Inside a small track roller, the hub joins two ball bearings to a nylon tyre that is moulded round it. The bearings are 13 mm outside and 5 mm wide, with 13 to 20 µm of radial clearance (MC5), and their inner rings are clamped with a 0.6 mm spacer between them. The tyre is 9.5 mm wide and 19 or 20.5 mm outside, and must neither creep sideways nor work loose. Up to 300 N presses on the tread at 4 m/s, about 4,000 rpm, in dry dust. With 18,000 hubs needed a year, the same one should serve both tyres.

Roundness and two aligned bearing seats matter most, so this is a bar-turned part. Stainless 303 cuts freely, does not rust, and stands the moulding pressure on a thin wall better than aluminium.

The outside is 15 mm. That leaves 2 mm of nylon on the smaller tyre and 1 mm of steel over the bearings. A round groove, 0.3 mm deep and 2.6 wide, runs round the middle; the nylon fills it and cannot slide off. Steel over the bearing is down to 0.72 mm there, and to 0.71 mm at the hub's very ends, where the lead-ins open the bore.

The seats are 0.015 mm under the bearings' size, for a press fit that their clearance allows, with 0.3 mm lead-ins. Between them stands a web 0.6 mm thick, the same as the spacer, so clamping the inner rings puts no side load on the balls. Its 11.6 mm bore touches only the outer rings. The hub is as wide as the tyre, so each bearing stands out by 0.55 mm.

CAD program (FreeCAD, mm):

```python
"""Short hub."""

import FreeCAD as App
import Part
from FreeCAD import Vector

LEAD_IN = 0.3
BEARING_D = 13
BEARING_GRIP = 0.015
OUTER_RING_T = 0.7
WEB_BORE = BEARING_D - 2 * OUTER_RING_T
SPACER_T = 0.6
KEY_GROOVE_R, KEY_GROOVE_DEPTH = 3, 0.3  # a round groove locks the tyre on its hub
roller_w, hub_d = 9.5, 15


def turned(points):
    """A half section (radius, z) to revolve about z."""
    corners = [Vector(r, 0, z) for r, z in points]
    return Part.Face(Part.makePolygon(corners + corners[:1]))


key_groove = Part.makeTorus(hub_d / 2 - KEY_GROOVE_DEPTH + KEY_GROOVE_R, KEY_GROOVE_R)

seat, end = (BEARING_D - BEARING_GRIP) / 2, roller_w / 2
half = [(WEB_BORE / 2, SPACER_T / 2), (seat, SPACER_T / 2), (seat, end - LEAD_IN), (seat + LEAD_IN, end), (hub_d / 2, end)]
part = turned(half + [(r, -z) for r, z in reversed(half)]).revolve(Vector(0, 0, 0), Vector(0, 0, 1), 360)

result = part.cut(key_groove)
Part.show(result)
```
